- Front cover of an outdoor camera. It seals the housing, lets 850 nm light out and hides the inside.
- Datum: housing seat, on the axis, z forwards.
- Housing: seat between 61.2 and 65.4 mm diameter; the rim ends at z = 3.5 at the bottom and 6.4 at the sides, a visor above runs to z = 24. Three M2.5 threads level with the seat, on a 26.5 mm radius at 90°, 210° and 330°; heads 5 mm.
- Seals: O-ring 60 x 1.5, gap 1.15 mm; at each screw a ring 3.5 x 1, gap 0.75 mm, round a brass sleeve 3.8 mm wide, 4 mm long, that stands on the housing.
- Lens hood: 30.4 x 21.4 mm with 4.8 mm corners, centred, pushed through from behind; its flange stops at z = 16.9.
- Emitters: three at z = 12, 17 mm below the axis.
- Microphone: 6 x 2.2 mm with a 0.3 mm membrane, 26 mm to the side.
- IP66, -25 to 45 °C; 50,000 a year.

Black PC of a grade that passes infrared lets the emitters shine through the cover itself while the inside stays dark to the eye. Injection moulding forms the posts, pockets and seal seats in one shot, with side walls of 2 mm.

A spigot of 61.3 mm diameter stretches the main ring by 2 %, so it stays on while the cover is closed. The flange leaves it 1.15 mm, a squeeze of 23 %.

Each screw runs down a 5.7 mm well to a floor 4 mm above the seat. The brass sleeve fills that height, so the screw's pull goes through metal and the plastic does not creep. A recess 0.75 mm deep holds the small ring at the post's foot.

The front is gently domed, 19.7 mm high at its centre. The opening for the hood is 0.15 mm larger all round, for the bond. A 1 mm pinhole leads to the microphone's pocket, and a lip lines the housing's rim and visor.

CAD program (CadQuery, mm):

```python
"""Faceplate."""

from math import atan, cos, radians, sin, tan
import cadquery as cq

SCREW_ANGLES = (90, 210, 330)
BODY_R = 33.5
BODY_DRAFT = 0.65
BODY_RIM, RIM_LEAN, VISOR_TIP, VISOR_FOOT, VISOR_LOW, VISOR_HIGH = 62.5, 5, 79.5, 74.5, 6.5, 11
SEAT = 55.5
SEAT_R = 32.7
BOSS_R = 26.5
SEAL_GAP = 1.15
SEAL_SPIGOT_D = 61.3  # the main ring is stretched 2 % onto the faceplate and stays there
CAP_R, CAP_EDGE, CAP_CROWN, CAP_ROUND, LINER_R, LIP_BACK = 31.6, 18.8, 19.7, 2, 30.6, 0.3
FACE_WELL_D, MIC_X, PINHOLE = 5.7, 26, 1
CAP_INSIDE, CAP_BORE_R, POST_W, POST_FLOOR = 16.9, 29.6, 8.6, 4
SLEEVE_D = 3.8
SCREW_SEAL_R = 3.15
SCREW_SEAL_GAP = 0.75
MIC_D = 6
FRAME_W = 30.4
FRAME_H = 21.4
FRAME_ROUND = 4.8


def slope(angle):
    return tan(radians(angle))


def ring_of(r, angles):
    return [(r * cos(radians(a)), r * sin(radians(a))) for a in angles]


def turned(*points):
    """The solid of revolution about z of an outline of (radius, z)."""
    return cq.Workplane("XZ").polyline(points).close().revolve(360, (0, 0, 0), (0, 1, 0))


def wall_boss(width, start, end, draft, angle):
    """A screw boss on the boss circle that runs out into the wall; width is at its end."""
    return (
        cq.Workplane("XY", origin=(0, 0, end))
        .center(BOSS_R + 4, 0)
        .slot2D(8 + width, width)
        .extrude(start - end, taper=-draft)
        .rotate((0, 0, 0), (0, 0, 1), angle)
    )


def body_r(z):
    return BODY_R + z * slope(BODY_DRAFT)


def before_rim(shift=0):
    """All that lies in front of the housing's rim and visor, moved along z."""
    reach = 4 * BODY_R
    rise = (VISOR_TIP - VISOR_FOOT) / (body_r(VISOR_TIP) - VISOR_HIGH)
    edge = [
        (-reach, BODY_RIM - (reach + VISOR_LOW) * slope(RIM_LEAN)),
        (VISOR_LOW, BODY_RIM),
        (VISOR_HIGH, VISOR_FOOT),
        (reach, VISOR_FOOT + rise * (reach - VISOR_HIGH)),
        (reach, 2 * reach),
        (-reach, 2 * reach),
    ]
    return (
        cq.Workplane("YZ", origin=(-reach, 0, 0))
        .polyline(edge)
        .close()
        .extrude(2 * reach)
        .edges(cq.selectors.NearestToPointSelector((0, VISOR_LOW, BODY_RIM)))
        .fillet(4)
        .edges(cq.selectors.NearestToPointSelector((0, VISOR_HIGH, VISOR_FOOT)))
        .fillet(4)
        .translate((0, 0, shift))
    )


def faceplate_room():
    """The inside of the cap, less its posts and the microphone's pocket"""
    room = (
        turned((0, 0), (CAP_BORE_R, 0), (CAP_BORE_R - 0.3, CAP_INSIDE), (0, CAP_INSIDE))
        .faces(">Z")
        .edges()
        .fillet(0.8)
        .rotate((0, 0, 0), (0, 0, 1), 45)
    )
    for a in SCREW_ANGLES:
        room = room.cut(wall_boss(POST_W, CAP_INSIDE, 0, 1, a))
    room = room.cut(wall_boss(MIC_D + 3.4, CAP_INSIDE, CAP_INSIDE - 3, 1, 0))
    pocket = turned(
        (0, CAP_INSIDE - 3),
        (MIC_D / 2 + 0.18, CAP_INSIDE - 3),
        (MIC_D / 2 + 0.12, CAP_INSIDE),
        (0, CAP_INSIDE),
    )
    return room.union(pocket.translate((MIC_X, 0, 0)))


def hood_opening():
    return frame_block(-0.15, CAP_INSIDE, 4, 2)


def make_faceplate():
    spigot, lip, tip = SEAL_SPIGOT_D / 2, SEAT_R - 0.2, VISOR_TIP - SEAT
    # black lip that lines the housing's rim and visor
    liner = (
        turned((LINER_R - 0.2, SEAL_GAP), (lip, SEAL_GAP), (lip - 0.2, tip), (LINER_R + 0.1, tip))
        .rotate((0, 0, 0), (0, 0, 1), 270)
        .cut(before_rim(-SEAT - LIP_BACK))
    )

    # the crown is an arc that is level at the axis
    edge_r, drop = CAP_R - 0.2, CAP_CROWN - CAP_EDGE
    crown_r = (edge_r**2 + drop**2) / (2 * drop)
    half = atan(drop / edge_r)
    cap = (
        cq.Workplane("XZ")
        .polyline([(0, CAP_CROWN), (0, 0), (spigot, 0), (spigot, SEAL_GAP), (CAP_R + 0.1, SEAL_GAP), (edge_r, CAP_EDGE)])
        .threePointArc((crown_r * sin(half), CAP_CROWN - crown_r * (1 - cos(half))), (0, CAP_CROWN))
        .close()
        .revolve(360, (0, 0, 0), (0, 1, 0))
        .edges(cq.selectors.NearestToPointSelector((0, 0, CAP_EDGE)))
        .fillet(CAP_ROUND)
        .union(liner)
        .cut(faceplate_room())
        .cut(hood_opening())
    )

    # screw wells, with seats for sleeve and O-ring
    well = turned(
        (0, 0),
        (SCREW_SEAL_R + 0.02, 0),
        (SCREW_SEAL_R, SCREW_SEAL_GAP),
        (SLEEVE_D / 2 - 0.045, SCREW_SEAL_GAP),
        (SLEEVE_D / 2 - 0.015, POST_FLOOR),
        (FACE_WELL_D / 2 - 0.15, POST_FLOOR),
        (FACE_WELL_D / 2, CAP_CROWN),
        (0, CAP_CROWN),
    )
    for x, y in ring_of(BOSS_R, SCREW_ANGLES):
        cap = cap.cut(well.translate((x, y, 0)))

    pinhole = turned(
        (0, CAP_INSIDE),
        (PINHOLE / 2, CAP_INSIDE),
        (PINHOLE / 2 + 0.03, CAP_EDGE - 0.3),
        (PINHOLE / 2 + 1.2, CAP_CROWN),
        (0, CAP_CROWN),
    )
    return cap.cut(pinhole.translate((MIC_X, 0, 0)))


def frame_block(inset, z, height, taper):
    frame = (
        cq.Sketch()
        .rect(FRAME_W - 2 * inset, FRAME_H - 2 * inset)
        .vertices()
        .fillet(FRAME_ROUND - inset)
        .reset()
    )
    return cq.Workplane("XY", origin=(0, 0, z)).placeSketch(frame).extrude(height, taper=taper)


result = make_faceplate()
```
